- Short pipe that carries a 1 inch ball valve on a water manifold. One sits on the supply and one on the return of a chiller.
- Datum: the manifold's axis; the branch stands square to it.
- Manifold: stainless tube, 48.3 mm outside, 2 mm wall, with a round 33.9 mm hole. The joint is permanent and tight.
- Valve: Rp1 female, its near face 39 mm from the axis. It takes 14 mm of thread and can be replaced.
- Water at 10 to 25 °C, up to 66 L/min, laid out for 10 bar.
- The branch alone carries the valve and what is screwed to it. Worst load: 200 N sideways at the user's thread, 173 mm from the axis.
- Indoors, often wet with dew.
- 1,200 a year.

Standard 1 inch pipe already has the right outside for an R1 thread, so the branch is a 39 mm length of 33.7 × 3.2 mm stainless 304 pipe, faced and threaded at one end in a lathe.

**Welded end.** It is cut square and starts 14 mm from the manifold's axis. At the sides of the hole the tube's inner surface lies 14.3 mm from the axis, so the pipe fills the hole all round and needs no saddle-shaped cut. It has 0.2 mm of play there for welding.

**Threaded end.** It reaches 53 mm from the axis, which puts 14 mm into the valve. The taper thread is cut 3 mm further, so the valve can be tightened until it seals. About 11 mm of plain pipe remains between manifold and thread.

**Strength.** The weakest place is the last exposed thread, 36 mm from the axis. The lever there is 137 mm, so 200 N gives 27 N m. On a root section modulus of about 930 mm³ that is 30 MPa.

The model, in CadQuery:

```python
"""Large branch: z = 0 lies on the welded end, 14 mm from the manifold's axis, and z points to the valve."""

import cadquery as cq

G1 = 33.249
PIPE_D, PIPE_BORE = 33.7, 27.3  # 1 inch pipe, ISO 1127
LEAD_IN = 1.5  # chamfer down to the thread's root
ENGAGE, SPARE_THREAD = 14, 3  # how far the pipe thread is screwed in, and how much further it is cut
HEADER_OUT = 147
BRANCH_ROOT = 14  # the branch starts this far from the manifold's axis
LARGE_VALVE = dict(length=74, out=223)

length = LARGE_VALVE["out"] - LARGE_VALVE["length"] / 2 + ENGAGE - HEADER_OUT - BRANCH_ROOT
land = ENGAGE + SPARE_THREAD

# A profile of (diameter, z) corners, revolved about z.
corners = [
    (PIPE_BORE, 0),
    (PIPE_D, 0),
    (PIPE_D, length - land - 0.5),
    (G1, length - land),
    (G1, length - LEAD_IN),
    (G1 - 2 * LEAD_IN, length),
    (PIPE_BORE, length),
]
nipple = (
    cq.Workplane("XZ")
    .polyline([(d / 2, z) for d, z in corners])
    .close()
    .revolve(360, (0, 0), (0, 1))
)

result = nipple
```
